A robot arm's hand is built round a micro servo that stands upside down on a plate. This piece goes over the servo from above and clamps its ears to that plate. Datum: the centre of the servo's body.

- Servo: body 22.8 x 12.2, ears 32 long and 2.5 thick. A flat three-core lead, about 3.5 x 1.1, leaves one short end above the ears, and the piece must pass over it.
- Plate below: takes four M3 screws at (±14.5, ±7.8).
- Two wrist plates stand upright at the middle of the long sides. Each is 10 long and 3 thick, with its outer face 12.5 from the centre, and passes up through this piece's level. Just under this piece each has a wing at either end, 2.5 high like the ears, which makes it 24 long there; a lip on the plate below keeps it from slipping outwards.
- The forearms leave 25.2 mm of width.
- When the servo stalls, its link loads it with up to 39 N, 16 mm below the ears.
- Light, see-through, 2,000 a year; pupils fit it with a screwdriver.

One flat ring can press on the ears and hold the wrist plates in place, so I cut it by laser from 3 mm clear acrylic. It measures 36 x 25 mm, flush with the wrist plates' outer faces.

The window is 23.2 x 12.5 mm. A notch 1.5 mm deep and 4.6 mm wide at each short end lets the lead through, whichever way round the collar is put on. Notches 10.2 mm long and 3.1 mm deep in the long sides take the wrist plates. The four screw holes are 3.2 mm, since the threads are in the plate below.

The weak place is beside the servo, where notch and window leave a bar 12.5 - 3.1 - 6.25 = 3.15 mm wide. I estimate 22 MPa there with the servo stalled. That is high for acrylic under lasting load, so it is to be tested, and the servo shouldn't be left stalled.

The model, in build123d:

```python
"""Gripper collar."""

from build123d import *

SHEET = 3                      # order it sorted to 0.1: the slots and the gripper's layers allow no more
FIT = 0.2                      # a slot is this much larger than its tab or nut
PLAY = 0.5                     # end play of a rod's pivot, set by its screw
SNUG = 0.1                     # end play at elbow, wrist and jaws, where the plates' faces keep the hand from rolling
LAYER = SHEET + PLAY
CLEAR_D = 3.2                  # an M3 screw runs in this hole
SERVO_L, SERVO_W = 22.8, 12.2
SERVO_MID = (SERVO_L - SERVO_W) / 2
WINDOW = (23.2, 12.5)          # takes the MG90S body
LEAD_NOTCH = (1.5, 4.6)
HORN_TOP = 14.5
TURRET_HALF = 25.5             # to the inner faces of the side plates
Y_RIGHT_UPPER = TURRET_HALF - HORN_TOP
Y_TRIANGLE = Y_RIGHT_UPPER + SHEET + SNUG
Y_CRANK = -Y_RIGHT_UPPER - SHEET
Y_PUSH_ROD = Y_CRANK - LAYER
Y_LEFT_FOREARM = Y_PUSH_ROD + SHEET + LAYER
Y_LEFT_UPPER = Y_LEFT_FOREARM + SHEET + SNUG
Y_HAND = (Y_LEFT_UPPER + Y_TRIANGLE + SHEET) / 2   # midway between the wrist plates
HAND_HALF_L = 18
HAND_HALF_W = Y_HAND - Y_LEFT_UPPER
HAND_SCREWS = (29, 15.6)
WRIST_BLOCK = 10


def holes(diameter, *places):
    with Locations(*places):
        Circle(diameter / 2, mode=Mode.SUBTRACT)


def slots(size, *places):
    with Locations(*places):
        Rectangle(size[0] + FIT, size[1] + FIT, mode=Mode.SUBTRACT)


def servo_window(place):
    with Locations(place), Locations((SERVO_MID, 0)):
        Rectangle(*WINDOW, mode=Mode.SUBTRACT)


def lead_notches(place):
    """They let a collar pass over the servo's lead, either way round."""
    with Locations(place), Locations((SERVO_MID, 0)):
        Rectangle(WINDOW[0] + 2 * LEAD_NOTCH[0], LEAD_NOTCH[1], mode=Mode.SUBTRACT)


HAND_POSTS = [(x * HAND_SCREWS[0] / 2, y * HAND_SCREWS[1] / 2) for x in (-1, 1) for y in (-1, 1)]
SERVO_IN_HAND = Pos(SERVO_MID, 0) * Rot(0, 0, 180)


def wrist_notches():
    slots((WRIST_BLOCK, 2 * SHEET), (0, HAND_HALF_W), (0, -HAND_HALF_W))


with BuildPart() as collar:
    with BuildSketch():
        RectangleRounded(2 * HAND_HALF_L, 2 * HAND_HALF_W, 3.5)
        wrist_notches()
        servo_window(SERVO_IN_HAND)
        lead_notches(SERVO_IN_HAND)
        holes(CLEAR_D, *HAND_POSTS)
    extrude(amount=SHEET)

result = collar.part
```
